Spring units pull the two rods of a robot's rod pair together. This housing holds the spring and passes its force on to a screwed cap at one end.

- Spring: 21 mm outside, 72 mm long as fitted, 407 N, 11.6 N/mm.
- Draw rod: 10 mm shank, leaving through the end opposite the cap. Its head, 21.5 mm across and 4 mm thick, presses on the spring.
- Cap: M24 × 1.5, entering 10 mm; its hexagon adds 5 mm outside.
- The unit must draw out by 15 mm, and close by 4 mm before the head meets the cap.
- The yokes at the two ends stand 112 mm apart at rest. Hexagon and closing stroke come out of that.
- It swings with the rods all day, so weight counts.
- Dust and splashes, 0 to 45 °C.
- 720 a year.

The length adds up from inside: 5 mm of floor, 72 of spring, 4 of rod head, 4 of closing stroke and 10 of cap make 95 mm. The yokes would allow 103.

It is turned from 6061 bar, light and quick to bore, then anodised black. The 22.5 mm bore leaves 0.75 mm round the spring and 0.5 mm round the head, so both slide without tipping. The floor has a 10.2 mm hole that guides the shank.

Drawn out fully, the spring pulls 407 + 15 × 11.6 = 581 N. With 31 mm outside, the wall is 4.25 mm and still 3.5 mm beside the thread. That is far more than the force needs, but it gives a sturdy grip when the cap is tightened.

The thread is cut 13 mm deep, two pitches more than the cap enters, so the cap seats on the rim and not on the thread's end.

Off the robot, the rod's head rests on the cap and pushes it with 407 − 4 × 11.6 = 361 N. Where the thread lets go, the spring is still pressed 21 mm short of its free 107 mm, and throws the cap off with 21 × 11.6 = 244 N. A plain sleeve would give no warning of that, so after anodising a laser writes along its side, in letters 4 mm high: "Spring under load, open in a press". Its 34 characters, at about 2.5 mm each, take 85 of the 92 mm between the chamfers. The cap goes on and comes off only while a press holds it down, and the press is let up slowly until the spring is slack.

CAD program (FreeCAD, mm):

```python
"""Spring sleeve."""

import FreeCAD as App
import Part
from FreeCAD import Vector

SLEEVE_D, SLEEVE_L, SLEEVE_EDGE = 31, 95, 1.5
SLEEVE_BORE, SLEEVE_FLOOR = 22.5, 5
CAP_THREAD = 24
CAP_PITCH = 1.5
CAP_THREAD_L = 10
SLEEVE_THREAD_L = CAP_THREAD_L + 2 * CAP_PITCH
DRAW_D = 10
DRAW_PLAY = 0.2

sleeve = Part.makeCylinder(SLEEVE_D / 2, SLEEVE_L)
sleeve = sleeve.makeChamfer(SLEEVE_EDGE, [e for e in sleeve.Edges if isinstance(e.Curve, Part.Circle)])
sleeve = sleeve.cut(Part.makeCylinder((DRAW_D + DRAW_PLAY) / 2, SLEEVE_L))
sleeve = sleeve.cut(Part.makeCylinder(SLEEVE_BORE / 2, SLEEVE_L - SLEEVE_FLOOR, Vector(0, 0, SLEEVE_FLOOR)))
sleeve = sleeve.cut(Part.makeCylinder(CAP_THREAD / 2, SLEEVE_THREAD_L, Vector(0, 0, SLEEVE_L - SLEEVE_THREAD_L)))

# Not drawn: after anodising, a laser writes "Spring under load, open in a press" along the side, 4 high
result = sleeve
Part.show(result)
```
